A refrigeration circuit has a capillary of 2.0 mm outside diameter that must be joined at each end to a much wider copper tube. At one end this is an evaporator tube, 8 mm outside and 6.5 mm inside; at the other, a liquid tube, 6.4 mm outside and 4.8 mm inside. The capillary passes right through the joint and sticks out a little inside the wide tube, so that filler can't block it.

Both joints are brazed with silver by torch, must stay tight for the life of the machine and bear 25 bar of R600a. About 8 mm of overlap in the wide tube is wanted. Each of 2,000 machines a year has two ends to join, and the fitters would like a single type of piece for both, 4,000 in all.

One stepped plug serves both tubes. Its larger step is 6.4 mm in diameter for the 6.5 mm bore, its smaller one 4.7 mm for the 4.8 mm bore. Each leaves 0.05 mm all round, a gap that silver filler is drawn into.

Each step is 8 mm long. In the evaporator tube the plug goes in up to its 8 mm head, which matches the tube's outside. In the liquid tube only the small step enters, and the shoulder of the larger one stops against the tube's end. So the depth is right without measuring.

The 2.1 mm bore runs through all 18 mm and guides the capillary with the same 0.05 mm gap.

Pressure is no difficulty: 25 bar on the 6.4 mm step pushes with 80 N, spread over 161 mm² of brazed surface, or 0.5 MPa. The piece is turned from free-cutting brass bar, which machines fast and takes silver brazing.

The model, in FreeCAD:

```python
"""Reducer. Takes an end of the capillary. Its large step is brazed into the evaporator, or its small one into the unit's liquid tube."""

import FreeCAD as App
import Part
from FreeCAD import Vector

TUBE_D = 8
REDUCER_D = (6.4, 4.7)
REDUCER_STEP = 8
REDUCER_BORE = 2.1
REDUCER_HEAD = 2

head = Part.makeCylinder(TUBE_D / 2, REDUCER_HEAD, Vector(0, 0, -REDUCER_HEAD))
large_step = Part.makeCylinder(REDUCER_D[0] / 2, REDUCER_STEP)
small_step = Part.makeCylinder(REDUCER_D[1] / 2, REDUCER_STEP, Vector(0, 0, REDUCER_STEP))
bore = Part.makeCylinder(
    REDUCER_BORE / 2, REDUCER_HEAD + 2 * REDUCER_STEP + 2, Vector(0, 0, -REDUCER_HEAD - 1)
)

result = head.multiFuse([large_step, small_step]).cut(bore).removeSplitter()
Part.show(result)
```
